- The turning core of a prosthetic wrist: 180° of roll, driven from one side, with the hand's lines passing through.
- Datum: lower face of the lower bearing, z = 0, on the roll axis, Z toward the hand.
- Two 6805 bearings (25 bore, 7 wide), z = 0 to 14. A fixed retaining ring with a 34 mm bore lies at z = -2.5 to 0.
- Pinion: 22 teeth, module 1, 20°, axis 22 mm away, teeth at z = -14 to -4.5. Ratio 1:1; 1.0 N m at stall.
- Hand's collar: seats on the upper bearing's inner ring at z = 14, with a 25.2 mm socket up to z = 24.5 and a flat at x = 10.1. Two 2.9 mm tapping screws come down at (2.5, -8.8) and (-2.5, 8.8).
- Through the middle: six liners of 2.4 mm and a 2.8 mm lead, which spread out below.
- 30 a year, run dry.

Gear, bearing shoulder, journal and line passage share one axis, so I make them one piece. PA12 powder printing gives the teeth without support and runs dry. The journal is then turned to 25 mm, because a print won't hold a bearing's fit. The program draws the part as it is printed, with the journal at 26 mm; at 25 mm nothing would be left to turn.

Seven round runs fit a 10.5 mm bore. Below, it opens as a bell to 15.5 mm over 10 mm, so that the liners straighten without an edge. That still leaves 2 mm under the roots of the teeth.

The gear is 10 mm wide and meshes over 8 mm. At stall the teeth carry 1.0 / 0.011 = 91 N, and a print's errors can put it all on one tooth's tip. There 84 N acts across the tooth, 2.1 mm above the root. A sharp root would be 1.55 mm thick and bear 84 × 2.1 × 6 / (8 × 1.55²) = 55 MPa, 22% above PA12's strength of about 45. So I round the roots by 0.5 mm, which the pinion's tips clear. The weakest section is then 1.65 mm thick and 1.8 mm below the load, and bears 84 × 1.8 × 6 / (8 × 1.65²) = 42 MPa. The pinion's teeth bear the same load, so I ask its designer to round their roots by 0.5 mm too.

A 28.6 mm shoulder bears on the inner ring and clears the retaining ring. The collar's screws clamp both inner rings against it. The journal runs on to z = 24, where a flat 10 mm from the axis takes the torque off the screws.

The part in CadQuery (millimetres):

```python
"""Wrist rotor. Gear, shoulder and journal for the 6805 bearings; the lines pass through it.
Heights are those in the whole arm: the brief's z = 0 is BEARING_Z here"""

import math
import cadquery as cq

PILOT = 2.3
BEARING_BORE = 25
STOCK = 0.5  # left on the journal's radius, which is turned to BEARING_BORE after printing
BEARING_W = 7
BEARING_Z = 304
BEARING_TOP = BEARING_Z + 2 * BEARING_W
RACE_D = 28.6
MODULE, TEETH, BACKLASH, GEAR_Z, GEAR_W = 1, 22, 0.3, 291.5, 9.5
ROOT_R = 0.5  # rounds the teeth's roots, which would be overloaded at stall if they were sharp
PINION_X = 10
PINION_Y = math.sqrt((MODULE * TEETH) ** 2 - PINION_X ** 2)
ROTOR_TOP = 328
ROTOR_BORE = 10.5
ROTOR_FLAT = 10
BELL_D, BELL_L = 15.5, 10  # the rotor's mouth, in which the liners straighten
COLLAR_SCREWS = [(2.5, -8.8), (-2.5, 8.8)]


def polar(r, degrees):
    return r * math.cos(math.radians(degrees)), r * math.sin(math.radians(degrees))


def gear(z, turn, width):
    """Involute teeth at 20 degrees; the first one points along turn."""
    pitch = MODULE * TEETH / 2
    base, root, tip = pitch * math.cos(math.radians(20)), pitch - 1.25 * MODULE, pitch + MODULE

    def half(r):
        roll = math.acos(min(base / r, 1))
        return math.degrees((math.pi * MODULE - BACKLASH) / (4 * pitch) + math.tan(math.radians(20)) - math.radians(20) - math.tan(roll) + roll)

    outline = cq.Workplane("XY", origin=(0, 0, z)).moveTo(*polar(root, turn - half(base)))
    for k in range(TEETH):
        at, on = turn + 360 * k / TEETH, turn + 360 * (k + 1) / TEETH
        outline = (
            outline.lineTo(*polar(base, at - half(base)))
            .threePointArc(polar(pitch, at - half(pitch)), polar(tip, at - half(tip)))
            .lineTo(*polar(tip, at + half(tip)))
            .threePointArc(polar(pitch, at + half(pitch)), polar(base, at + half(base)))
            .lineTo(*polar(root, at + half(base)))
        )
        if k < TEETH - 1:
            outline = outline.lineTo(*polar(root, on - half(base)))
    return (
        outline.close()
        .extrude(width)
        .edges("|Z")
        .filter(lambda edge: math.hypot(edge.Center().x, edge.Center().y) < root + 0.1)
        .fillet(ROOT_R)
    )


MESH_ANGLE = math.degrees(math.atan2(PINION_Y, PINION_X))

r, bore = BEARING_BORE / 2, ROTOR_BORE / 2

journal = (
    cq.Workplane("XZ")
    .polyline([
        (0, GEAR_Z + GEAR_W + 0.5),
        (RACE_D / 2, GEAR_Z + GEAR_W + 0.5),
        (RACE_D / 2, BEARING_Z),
        (r + STOCK, BEARING_Z),
        (r + STOCK, ROTOR_TOP - 0.8 - STOCK),
        (r - 0.8, ROTOR_TOP),
        (0, ROTOR_TOP),
    ])
    .close()
    .revolve(360, (0, 0, 0), (0, 1, 0))
)

bell = (
    cq.Workplane("XZ")
    .moveTo(bore, ROTOR_TOP)
    .lineTo(bore, GEAR_Z + BELL_L)
    .tangentArcPoint((BELL_D / 2, GEAR_Z), relative=False)
    .lineTo(0, GEAR_Z)
    .lineTo(0, ROTOR_TOP)
    .close()
    .revolve(360, (0, 0, 0), (0, 1, 0))
)

flat = (
    cq.Workplane("XY", origin=(ROTOR_FLAT, 0, BEARING_TOP + 1))
    .box(20 - ROTOR_FLAT, 40, ROTOR_TOP - BEARING_TOP - 1, centered=(False, True, False))
)

rotor = (
    gear(GEAR_Z, MESH_ANGLE, GEAR_W + 0.5)
    .union(journal)
    .cut(bell)
    .cut(flat)
    .faces(">Z")
    .workplane(origin=(0, 0, ROTOR_TOP))
    .pushPoints(COLLAR_SCREWS)
    .cskHole(PILOT, 3, 90, 12)
)

result = rotor
```
